Between lifts a glass lifter stands on two plug-in legs, which the crew pulls off before picking up a pane. Design the upright part of one; 400 a year.

Heights are from the mouth of the frame socket, which faces down.
- The socket has a plastic liner, 30 mm long, with a 50.9 mm square opening.
- A 10 mm lock pin crosses the socket from side to side at +80 mm.
- Inside, the socket is free up to +200 mm.
- The foot, a 60 mm wide tube, is welded on below. Its top lies at -142 mm.
- The lifter weighs up to 150 kg, so each leg carries 0.74 kN, all of it through the pin.
- It must slide in and out by hand after months of rain and grit.

Square tube of 50 mm drops into the 50.9 mm opening with about 0.7 mm of play once it is coated, loose enough for gritty hands and tight enough to stand straight. It also can't turn, and the pin finds its hole only when the foot points the right way.

The length is 272 mm: 142 mm below the socket and 130 mm inside it, which leaves 50 mm of tube above the pin. One 10.3 mm hole goes through both sides, 222 mm from the lower end.

The weight hangs on that hole. With a 2 mm wall the pin bears on 2 x 10 x 2 mm, and 0.74 kN gives 18 MPa, so S355 at 2 mm is ample and keeps the leg light to carry. It is sawn, cross drilled and powder coated together with its foot.

The model, in FreeCAD:

```python
"""Leg, lying along X: x = 0 is its lower end, 142 mm below the socket's mouth, and +X is up.

CUP_Z (down to the lock pin) and LEG_END_Z are measured from the lifter's hub, 515 mm above that mouth.
"""

import FreeCAD as App
import Part
from FreeCAD import Vector

BACK = Vector(0, 1, 0)
CUP_Z = 435
PIN_HOLE = 10.3
INNER = 50
LEG_WALL = 2
LEG_END_Z, LEG_L = -657, 272


def rounded_bar(size, radius, start, end):
    """A square bar along X with its long edges rounded."""
    bar = Part.makeBox(end - start, size, size, Vector(start, -size / 2, -size / 2))
    return bar.makeFillet(radius, [e for e in bar.Edges if e.BoundBox.XLength > 1])


def square_tube(size, wall, start, end):
    """A length of cold-formed square tube along X."""
    outside = rounded_bar(size, 2 * wall, start, end)
    inside = rounded_bar(size - 2 * wall, wall, start, end)
    return outside.cut(inside)


def cross_hole(x, size):
    return Part.makeCylinder(PIN_HOLE / 2, size, Vector(x, -size / 2, 0), BACK)


LEG_HOLES = [cross_hole(-CUP_Z - LEG_END_Z, INNER)]
blank = square_tube(INNER, LEG_WALL, 0, LEG_L)

result = blank.cut(LEG_HOLES)
Part.show(result)
```
